A drone's outer wing panels pull off for transport. Each is locked by a tongue that enters the centre wing through its end rib, and one M5 screw from below. This part ties the screw to the rib. Datum: screw axis at the tongue's underside.

- Tongue 18 wide and 8 thick, tapped M5.
- The inboard face of the rib, 4 mm plywood, is 13.8 outboard of the axis. Its slot for the tongue reaches 0.2 below the datum.
- Room: 28 inboard, 20 aft to the spar, 10 down to the skin. The screw's head, 2.75 high, needs some of that.
- Pull outboard: allow 200 N, a 5 kg panel at 4 g.
- Two in each aircraft, 48 a year.

The panel can only pull outboard, and the rib lies outboard of the screw. So a plain block between screw and rib works in compression, and its glue only has to keep it in place.

I cut it by laser from 6 mm aluminium plate, 25.8 x 24, with corners of radius 1. Its end bears on the plywood under the slot over some 130 mm², so 200 N gives 1.5 MPa. In the hole the screw presses with 200 / (5 x 6) = 7 MPa. Plywood in its place would settle under the screw's head, which is tightened again and again.

The hole is 5.5, so the M5 screw still finds its thread if the tongue stands a quarter of a millimetre off. Set 0.1 under the tongue, block and screw head take 8.9 of the 10 below.

The model, in CadQuery:

```python
"""Lug keeper: x runs outboard and z up; the origin is on the screw's axis at mid-thickness, 3.1 under the tongue."""

import cadquery as cq

CLEAR = {3: 3.4, 4: 4.5, 5: 5.5, 6: 6.6, 8: 8.4, 12: 12.4}

RIB_T = 4
JOINT_X = 700
JOINT_RIB_OFF = 4.2
LUG_SCREW_X = 680
SPAR_HALF = JOINT_X - JOINT_RIB_OFF + RIB_T / 2
KEEPER_T = 6

xs = (-12, SPAR_HALF - RIB_T - LUG_SCREW_X)

result = (
    cq.Workplane("XY", origin=(sum(xs) / 2, 0, 0))
    .box(xs[1] - xs[0], 24, KEEPER_T)
    .edges("|Z")
    .fillet(1)
    .faces(">Z")
    .workplane(origin=(0, 0, 0))
    .hole(CLEAR[5])
)
```
